- Closes a small terminal box on a driverless tug and carries the signal light that stands on it.
- Box: 60 x 55 mm outside, open at the top, with four 2.3 mm pilot holes, 11 mm deep, at 25 and 22.5 mm from its centre. Tapping screws 2.9 x 9.5 with 5.5 mm heads.
- Light: a pole with a 36 mm foot and an M20 spigot 15 mm long, on the box's centre. Its lock nut is 5 mm high. The cable comes down through the spigot.
- Load: someone brushes the light with 20 N at its top, 305 mm above the lid.
- Indoors, some splashes.
- 100 a year.

A push on the light is the hard case: 20 N x 305 mm = 6.1 N m arrives at one hole in the middle of the lid. Half goes to each side, through a section 34.7 mm wide beside the hole. At 8 mm thick that is 8 MPa. At 3 mm it would be 59 MPa, more than PA12 bears.

The spigot sets the upper limit: 15 mm less a 5 mm nut leaves 10, so 8 mm still gives the nut its full thread and 2 mm over.

A hundred lids don't pay for a mould, so they are sintered from nylon powder. The hole is 20.3 mm for the M20 spigot. The short screws would hardly reach the box through 8 mm; 6.2 mm recesses therefore leave 2 mm under their heads, and 7.5 mm of screw goes into the box.

The model, in FreeCAD:

```python
"""Light lid."""

import FreeCAD as App
import Part
from FreeCAD import Vector

LID_SCREW_INSET = 5
LIGHT_BOX = (60, 55, 42)
LIGHT_LID_T = 8


def holes(shape, points, d, depth):
    return shape.cut([Part.makeCylinder(d / 2, depth, p) for p in points])


def level(points, z):
    return [Vector(x, y, z) for x, y in points]


def lid_screws(size):
    return [(x * (size[0] / 2 - LID_SCREW_INSET), y * (size[1] / 2 - LID_SCREW_INSET)) for x in (-1, 1) for y in (-1, 1)]


def housing_lid(size, thickness):
    """A lid with sunk screws."""
    plate = Part.makeBox(size[0], size[1], thickness, Vector(-size[0] / 2, -size[1] / 2, 0))
    corners = [e for e in plate.Edges if e.BoundBox.ZLength > thickness / 2]
    plate = plate.makeFillet(3, corners)
    plate = holes(plate, level(lid_screws(size), 0), 3.3, thickness)
    return holes(plate, level(lid_screws(size), 2), 6.2, thickness)


lid = housing_lid(LIGHT_BOX, LIGHT_LID_T)
lid = holes(lid, [Vector(0, 0, 0)], 20.3, LIGHT_LID_T)  # for the pole's M20 spigot

result = lid
Part.show(result)
```
